A brush arm under water has to be fixed to its drive shaft, and must come off again for service.

Take the flat end face of the drive's nose as datum. The shaft is stainless steel 316, 6 mm thick, and stands out by 14 mm. Its last 10 mm have a flat, 2.5 mm from the axis. The arm is 316 plate, 4.76 mm thick, and its near face must lie 19 mm ahead of the datum. It stays on your part for good, and must always point the same way relative to the shaft's flat, because a sensor parks it by the shaft's angle.

The shaft turns at 12 rpm. A jam gives 1 N m. The nearest fixed body is 28 mm from the axis. Growth, fresh water and years without care are normal. Yearly need: 800.

Arm and shaft are both 316, so the hub is too: it welds to the arm, and no second metal starts corrosion. It is turned from bar and passivated.

The body is 14 mm across and begins 0.5 mm in front of the nose, so it doesn't rub. A blind 6 mm bore, 14 mm deep, takes the shaft and keeps its end covered. The shaft stands out just as far, so a hub pushed home would come level with the nose's end face, with the arm at 18.5 mm: a 0.5 mm feeler gauge, laid on that face beside the shaft and across the wider seal bore, sets the gap while the set screw is tightened.

An M4 set screw bears on the shaft's flat, 7 mm ahead of the datum. With a 2.5 mm point, 1 N m pushes on it with about 1 / 0.00125 = 800 N, or 91 MPa on its stress area. The 4 mm wall gives it thread.

In front is an 8 mm spigot, as long as the arm is thick. Its milled flat lies 3 mm from the axis, on the same side as the set screw. The arm's hole has the same shape, so the arm can be welded on in one position only, and that position follows the shaft's flat.

The part in FreeCAD (millimetres):

```python
"""Arm hub. z runs forward along the shaft's axis; the datum, the nose's end face, is at z = 73."""

import FreeCAD as App
import Part
from FreeCAD import Vector

THICK = 4.76
SHAFT_D = 6
SHAFT_ZS = (16, 87)
HUB_D, HUB_Z, HUB_GRUB_Z, HUB_SPIGOT, HUB_FLAT, ARM_Z = 14, 73.5, 80, 8, 3, 92  # the spigot's flat clocks the arm to the shaft
ARM_T = THICK
HUB_FLOOR = SHAFT_ZS[1] + 0.5
HUB = [(0, ARM_Z + ARM_T), (HUB_SPIGOT / 2, ARM_Z + ARM_T), (HUB_SPIGOT / 2, ARM_Z), (HUB_D / 2, ARM_Z), (HUB_D / 2, HUB_Z + 0.5), (HUB_D / 2 - 0.5, HUB_Z),
       (SHAFT_D / 2 + 0.3, HUB_Z), (SHAFT_D / 2, HUB_Z + 0.3), (SHAFT_D / 2, HUB_FLOOR), (0, HUB_FLOOR)]


def half_section(points):
    return Part.Face(Part.makePolygon([Vector(x, 0, z) for x, z in [*points, points[0]]]))


part = half_section(HUB).revolve(Vector(0, 0, 0), Vector(0, 0, 1), 360)
part = part.cut(Part.makeCylinder(2, HUB_D, Vector(0, 0, HUB_GRUB_Z), Vector(-1, 0, 0)))
part = part.cut(Part.makeBox(HUB_D, HUB_D, 2 * ARM_T, Vector(-HUB_FLAT - HUB_D, -HUB_D / 2, ARM_Z)))

result = part.removeSplitter()
Part.show(result)
```
